The nose of a robot vacuum cleaner rests on one small trailing roller, which must roll quietly on hard floors and slip sideways a little as the machine turns on the spot. It runs on a fixed 2.5 mm steel pin, 9 mm above the floor, between fork cheeks 12.7 apart; the fork's roof is 9.5 from the pin's axis and the head of the swivel pin 9.6. It carries 2.3 N at 0.235 m/s, and the whole 15 N when the machine is set down nose first. Dust and hair reach it, nobody oils it, and 60,000 are made a year.

Running dry on steel calls for a plastic that bears well, and PA6 does. The bore is narrowest in the middle, so a new roller touches the pin only there. Even on 2.5 x 1 mm, 15 N presses with 6 MPa and the rolling load of 2.3 N with 0.9 MPa, which PA6 stands, and the contact lengthens as the bore wears in. So no bush is needed.

The roller is 18 mm across and its hub is 12 mm wide, which leaves about 0.7 mm between the cheeks. The tread falls away by 0.9 mm towards its edges. This crown narrows the contact, so the roller scrubs less when the fork swings, and it also lets the tread leave a mould that parts at the middle.

A solid roller would sink as it cools. Both sides are hollowed to a 2 mm web between rim and hub. Two core pins meet in the middle of the bore: it is 2.7 mm there and about 2.8 at the ends, so the pin always has at least 0.2 mm of play.

CAD program (build123d, mm):

```python
"""Caster roller. The pin's axis, level in the machine, is z here; the origin is the roller's centre."""

import math
from functools import cache
from build123d import *

DRAFT = 1
FINE_DRAFT = 0.6
PLAY = 0.2  # running fits of mouldings, on the diameter
ROLLER_R = 9
ROLLER_W = 12
ROLLER_PIN = (2.5, 18)
CUT = Mode.SUBTRACT
UP = (Align.CENTER, Align.CENTER, Align.MIN)
SIDES = (1, -1)


def lean(height, draft=DRAFT):
    return abs(height) * math.tan(math.radians(draft))


def peg(d, root, tip, draft=DRAFT, mode=Mode.ADD):
    """A round boss or cored hole, d across at its tip and wider by the draft at its root."""
    with Locations(Pos(0, 0, root) * Rot(0 if tip > root else 180, 0, 0)):
        if draft:
            Cone(d / 2 + lean(tip - root, draft), d / 2, abs(tip - root), align=UP, mode=mode)
        else:
            Cylinder(d / 2, abs(tip - root), align=UP, mode=mode)


def cored(d, mouth, bottom):
    """A deep hole formed by a drafted pin, d across at its bottom."""
    peg(d, mouth, bottom, FINE_DRAFT, CUT)


@cache
def make_caster_roller():
    half = ROLLER_W / 2
    with BuildPart() as roller:
        with BuildSketch(Plane.XZ):
            with BuildLine():
                ThreePointArc((ROLLER_R - 0.9, -half + 0.4), (ROLLER_R, 0), (ROLLER_R - 0.9, half - 0.4))
                for side in SIDES:
                    Polyline((ROLLER_R - 0.9, side * (half - 0.4)), (ROLLER_R - 2.5, side * (half - 0.4)), (ROLLER_R - 2.7, side),
                             (2.9, side), (2.7, side * half), (0, side * half))
                Line((0, half), (0, -half))
            make_face()
        revolve(axis=Axis.Z)
        for side in SIDES:
            cored(ROLLER_PIN[0] + PLAY, side * (half + 1), 0)
    return roller.part


result = make_caster_roller()
```
